- This shaft drives the upper plate of a lapping machine from below. It runs up through a hollow shaft of 60 mm bore and turns a drum at its top.
- Heights are from the underside of its lower bearing.
- Bearings 45 x 68 x 12 at 0 and 722, with a spacer tube of 45.4 mm bore between them; an M45 x 1.5 nut with tab washer fills -11 to 0.
- A worm reducer rides on the shaft: hollow shaft of 42 mm bore from -194 to -39, 12 x 8 x 100 key. For service it can drop only 134 mm before it is drawn out sideways, with the shaft in place.
- A seal lip for 50 mm runs at 737 to 745.
- The drum's 42 mm bore reaches from 748 to 846, with 12 x 8 x 80 keys. A washer with two M8 screws closes each end.
- 630 N m at 24 rpm; 60 a year.

Torque decides the thinnest part. At the drum two key seats leave a core of 32.4 mm, and 16 x 630,000/(π x 32.4³) = 94 MPa, which C45 carries without hardening. The shaft is turned between centres, and its seats are ground.

- The torque puts 30 kN on a 21 mm radius. Two keys at the drum share it at 15,000/(68 x 3.2) = 69 MPa on the drum's side; one would press 138 MPa.
- The lower end stops 35 mm inside the reducer. Only 120 mm is then engaged, so a drop of 134 mm frees it.
- The upper end stops 2 mm short of the end of the drum's bore, so the washer clamps the drum and not the shaft.
- A 50 mm neck is shoulder for bearing and drum, and track for the seal. The corner at the upper bearing has a radius of 0.5 mm, because the ring's chamfer may be as small as 0.6 mm: on a radius of 0.8 mm, as at the drum, the ring would ride on the corner and not seat.
- Below the tight 45.02 mm seat the shaft is 44 mm, and the upper bearing slides up easily.
- The tab washer's slot runs on through the reducer's seat, because the tab has to pass there.

CAD program (CadQuery, mm):

```python
"""Centre shaft. z = 0 is its lower end, 159 below the underside of the lower bearing; the constants' levels count from the machine's floor, 195 below that end."""

import cadquery as cq

LEAD_IN = 1
SHOULDER_R = 0.8
BEARING_CORNER_R = 0.5  # the upper bearing's chamfer may be as small as 0.6
TIGHT = 0.02
KEYED_PLAY = 0.04
SLIDING = 0.02
UPPER = dict(entry=(0, 175, 0), centre=110, width=155, half=127.5, reach=160, bore=42, pilot=130, circle=165, bolt=10, ratio=60,
             flange=200, spigot=130, holes=165, flange_bolt=10, shaft=24, shaft_l=50, body=180, length=280)
SLEEVE_Z0 = 354
SHAFT_D, SHAFT_Z0, SHAFT_Z1, SHAFT_NECK, DRUM_BORE, CENTRE_BEARING_Z = 45, 195, 1198, 50, 42, 1076
DRUM_KEY_H = 48
UPPER_KEY_H = 60
END_SCREWS = [(0, -10), (0, 10)]  # a pair in each shaft's end, which reversing can't undo
DRUM_Z = 1102
THREAD = {3: (3.4, 5.5, 2.5, 5.5, 2, 0.5), 4: (4.5, 7, 3, 7, 2.8, 0.7), 5: (5.5, 8.5, 4, 8, 3.5, 0.8), 6: (6.6, 10, 5, 10, 4, 1),
          8: (9, 13, 6, 13, 5.3, 1.25), 10: (11, 16, 8, 16, 6.4, 1.5), 12: (13.5, 18, 10, 18, 7.5, 1.75), 16: (17.5, 24, 14, 24, 10, 2),
          20: (22, 30, 17, 30, 12.5, 2.5), 24: (26, 36, 19, 36, 15, 3)}
KEYS = {17: (5, 5), 15: (5, 5), 25: (8, 7), 42: (12, 8), 45: (14, 9), 50: (14, 9), 55: (16, 10), 85: (16, 10), 130: (20, 12), 150: (20, 12)}  # DIN 6885; smaller on hollow shafts
LOCK_NUTS = {"KM29": (145, 2, 190, 24, 171, 14, 6, 2, 67.3, 16, 18), "KM16": (80, 2, 105, 15, 95, 8, 3.5, 1.75, 36.3, 10, 12),
             "KM9": (45, 1.5, 65, 10, 56, 6, 2.5, 1.25, 19.8, 6, 7)}
BEARINGS = {"32932": (160, 220, 38, 188), "61918": (90, 125, 18, 104), "61909": (45, 68, 12, 53),
            "6211": (55, 100, 21, 69.4), "6203": (17, 40, 12, 24.4), "22206": (30, 62, 20, 42)}
RIGHT = 0
LEFT = 180


def tap(m, depth):
    """Blind tapped hole up from the origin; the core drill runs on by three pitches."""
    pitch = THREAD[m][-1]
    core = round(m - pitch, 1)
    end = depth + 3 * pitch
    return (
        cq.Workplane("XZ")
        .polyline([(0, 0), (m / 2, 0), (m / 2, depth), (core / 2, depth), (core / 2, end), (0, end + 0.3 * core)])
        .close()
        .revolve(360, (0, 0, 0), (0, 1, 0))
    )


def keyseat(d, z, length, angle=0):
    """Seat for a parallel key in the side of a shaft that lies at that angle, centred at z."""
    width, height = KEYS[d]
    return (
        cq.Workplane("YZ", origin=(d / 2 - 0.6 * height, 0, z))
        .slot2D(length, width, 90)
        .extrude(height)
        .rotate((0, 0, 0), (0, 0, 1), angle)
    )


def tab_slot(nut, z0, z1):
    """For the inner tab of a lock washer, on the -x side of a shaft."""
    width, floor = LOCK_NUTS[nut][10], LOCK_NUTS[nut][8]
    return (
        cq.Workplane("YZ", origin=(-floor, 0, (z0 + z1) / 2))
        .slot2D(z1 - z0 + width, width, 90)
        .extrude(-10)
    )


length, thread, width = SHAFT_Z1 - SHAFT_Z0, LOCK_NUTS["KM9"][0], BEARINGS["61909"][2]
reducer_r = (UPPER["bore"] - KEYED_PLAY) / 2
thread_r = thread / 2
relief_r = (thread - 2.3) / 2
sleeve_r = (SHAFT_D - SLIDING) / 2
free_r = (SHAFT_D - 1) / 2
bearing_r = (SHAFT_D + TIGHT) / 2
neck_r = SHAFT_NECK / 2
drum_r = (DRUM_BORE - KEYED_PLAY) / 2
thread_z = SLEEVE_Z0 - 14
neck_z = CENTRE_BEARING_Z + width

# square edges get a lead-in, square shoulders a radius; small steps are ramps
part = (
    cq.Workplane("XZ", origin=(0, 0, -SHAFT_Z0))
    .moveTo(0, SHAFT_Z0)
    .lineTo(reducer_r - LEAD_IN, SHAFT_Z0)
    .lineTo(reducer_r, SHAFT_Z0 + LEAD_IN)
    .lineTo(reducer_r, thread_z - SHOULDER_R)
    .tangentArcPoint((SHOULDER_R, SHOULDER_R))
    .lineTo(thread_r - LEAD_IN / 2, thread_z)
    .lineTo(thread_r, thread_z + LEAD_IN / 2)
    .lineTo(thread_r, SLEEVE_Z0 - 4)
    .lineTo(relief_r, SLEEVE_Z0 - 2)
    .lineTo(relief_r, SLEEVE_Z0)
    .lineTo(sleeve_r, SLEEVE_Z0 + 2)
    .lineTo(sleeve_r, SLEEVE_Z0 + 19)
    .lineTo(free_r, SLEEVE_Z0 + 21)
    .lineTo(free_r, CENTRE_BEARING_Z - 6)
    .lineTo(bearing_r, CENTRE_BEARING_Z - 4)
    .lineTo(bearing_r, neck_z - BEARING_CORNER_R)
    .tangentArcPoint((BEARING_CORNER_R, BEARING_CORNER_R))
    .lineTo(neck_r - LEAD_IN / 2, neck_z)
    .lineTo(neck_r, neck_z + LEAD_IN / 2)
    .lineTo(neck_r, DRUM_Z - LEAD_IN)
    .lineTo(neck_r - LEAD_IN, DRUM_Z)
    .lineTo(drum_r + SHOULDER_R, DRUM_Z)
    .tangentArcPoint((-SHOULDER_R, SHOULDER_R))
    .lineTo(drum_r, SHAFT_Z1 - LEAD_IN)
    .lineTo(drum_r - LEAD_IN, SHAFT_Z1)
    .lineTo(0, SHAFT_Z1)
    .close()
    .revolve(360, (0, 0, 0), (0, 1, 0))
)

part = part.cut(keyseat(UPPER["bore"], UPPER_KEY_H, 100))
for angle in (RIGHT, LEFT):
    part = part.cut(keyseat(DRUM_BORE, DRUM_Z + DRUM_KEY_H - SHAFT_Z0, 80, angle))
part = part.cut(tab_slot("KM9", 0, SLEEVE_Z0 - SHAFT_Z0))  # the washer's tab passes over the reducer's seat in it

screw_hole = tap(8, 22)
for x, y in END_SCREWS:
    part = part.cut(screw_hole.translate((x, y, 0)))
    part = part.cut(screw_hole.mirror("XY").translate((x, y, length)))

result = part
```
